Positions are at mid-stroke, z from the gripper body's rear face.
- Purpose: drives both jaw levers of a double-acting air gripper; travel 2.25 mm each way at 6 bar, 68 N pushing and 56 N pulling.
- Cylinder: 12 mm bore, floor at z 21.5. At full return a rear bumper's face stands at z 8.25.
- In front of the head a bumper washer, 5 x 8 x 1.5, rides on the rod and meets the floor's bush.
- Rod bush: 5 mm bore, z 21.5 to 25.5, then an O-ring 5 x 1. From there to z 38 the rod runs free in a 5.2 mm bore in the body.
- Levers: two forks, together 2.3 mm thick, hook on a 2 x 4.8 mm needle across the rod at z 33.5.
- A jaw guide covers the body at z 38.
- Carried on the head: O-ring 9 x 1.5, split guide ring 12 x 10 x 1.5, and a 4 x 3 magnet for a switch outside.
- Yearly need: 800.

Travel and bumpers fix the head: from z 10.5 to 17.75. It is 11.6 mm in diameter, 0.2 mm clear of the bore all round, so that only the acetal ring and the seal touch it. The O-ring's groove has a 9.35 mm root, which squeezes the cord by 12%: enough to seal, and low in drag.

Head and rod are one piece of stainless 303. It turns well, and being non-magnetic it does not screen the magnet in its pocket in the rear face.

The 4.96 mm rod ends at z 35.6, so at full stroke it stays just under the guide. A 2.5 mm slot takes both forks. The needle slips into a reamed 2.03 mm hole and is no longer than the rod is thick, so the body's wall can keep it in. The cheeks beside the hole leave about 2.8 mm²: 56/2.8 = 20 MPa.

It is turned from both ends, then the fork is milled and the hole reamed in a jig.

The part in FreeCAD (millimetres):

```python
"""Gripper piston. Piston and forked rod in one, at mid-stroke. The cross pin slips in by hand, and the body's wall keeps it there"""

import FreeCAD as App
import Part
from FreeCAD import Vector

RUN = 0.03
BORE = 12
BORE_L = 21.5
ROD = 5
STROKE = 4.5
SEAL_ROOT = 9.35
SEAL_W = 2
HEAD_D, BAND_ROOT, BAND_W, BAND_Z = 11.6, 10, 1.6, 16.4  # only the guide ring and the seal touch the bore
BUMPER_T = 1.5
PIVOT_Z = 33.5
PIN = 2
WELL_W = 2.5
HEAD_Z = 10.5
HEAD_SEAL_Z = 14
ROD_END = 35.6
CLEVIS_DEPTH = 5.5
MAGNET_D = 4
MAGNET_L = 3
Y = Vector(0, 1, 0)
Z = Vector(0, 0, 1)
HEAD_END = BORE_L - STROKE / 2 - BUMPER_T


def spin(points):
    """Revolves a half section of (diameter, height) about the Z axis."""
    section = [Vector(d / 2, 0, z) for d, z in points]
    face = Part.Face(Part.makePolygon(section + section[:1]))
    return face.revolve(Vector(0, 0, 0), Z, 360)


def hole(at, along, d, depth):
    """A hole from its mouth."""
    return Part.makeCylinder(d / 2, depth, Vector(*at), along)


def block(x, y, z):
    """A box between two values on each axis."""
    return Part.makeBox(x[1] - x[0], y[1] - y[0], z[1] - z[0], Vector(x[0], y[0], z[0]))


def both(size):
    return -size / 2, size / 2


def groove(d, root, z, width):
    """Half-section points of a seal groove, in rising order."""
    return [(d, z - width / 2), (root, z - width / 2), (root, z + width / 2), (d, z + width / 2)]


def gripper_piston_section():
    d, rod = HEAD_D, ROD - 0.04
    return [(0, HEAD_Z), (d - 0.6, HEAD_Z), (d, HEAD_Z + 0.3), *groove(d, SEAL_ROOT, HEAD_SEAL_Z, SEAL_W), *groove(d, BAND_ROOT, BAND_Z, BAND_W), (d, HEAD_END - 0.2),
            (d - 0.4, HEAD_END), (rod, HEAD_END), (rod, ROD_END - 0.5), (rod - 0.6, ROD_END), (0, ROD_END)]


part = spin(gripper_piston_section())
part = part.cut(hole((0, 0, HEAD_Z), Z, MAGNET_D + 0.1, MAGNET_L + 0.2))
part = part.cut(block(both(BORE), both(WELL_W), (ROD_END - CLEVIS_DEPTH, ROD_END)))
part = part.cut(hole((0, -ROD, PIVOT_Z), Y, PIN + RUN, 2 * ROD))

result = part
Part.show(result)
```
